The fixed end of a lifter's chain hangs on this crosspiece behind the mast, which also steadies the lift cylinder. Take the middle of the crosspiece as datum.

- Chain: an M16 stud stands vertically at the datum and pulls up with up to 6.4 kN. It has 30 mm washers above and below, and room for up to 55 mm between them.
- Supports: two 50.8 mm square steel ties meet the front face, centred 127 mm to either side.
- Cylinder: an M8 U-bolt comes from the front at the datum's height, with legs 35.75 mm to either side.
- Indoor use, 120 machines a year.

This is a short beam with its load at the weakest place, where the stud passes through. The moment is 6.4 kN × 254 mm / 4, or 406 N m.

Solid mild steel bar, 31.75 × 50.8 mm, stands with its deep side upright. The 17.5 mm stud hole leaves 14.25 mm of width, and the stress there is about 66 MPa. A solid section also lets the nut bear without crushing a wall, and it takes the tie welds directly.

The 31.75 mm width seats the whole 30 mm washer. The 50.8 mm height matches the ties and fits the stud's length. Sawn to 304.8 mm, the bar ends flush with the outer sides of both ties.

Two 9 mm holes cross it from front to back for the U-bolt. About 22 mm of steel remains between each of them and the stud hole.

The model, in build123d:

```python
"""Anchor bar."""

from build123d import *

CLEAR = {4: 4.5, 5: 5.5, 6: 6.6, 8: 9, 10: 11, 12: 13.5, 16: 17.5}  # clearance holes
POST_W = 50.8
POST_Y = 127
RAM_OD = 63.5
ANCHOR_BAR = 31.75
U_BOLT_Y = RAM_OD / 2 + 4
SIDES = (-1, 1)

with BuildPart() as anchor:
    Box(ANCHOR_BAR, 2 * POST_Y + POST_W, POST_W)
    Hole(CLEAR[16] / 2)
    with Locations(*[Plane.YZ * Pos(s * U_BOLT_Y, 0) for s in SIDES]):
        Hole(CLEAR[8] / 2)

result = anchor.part
```
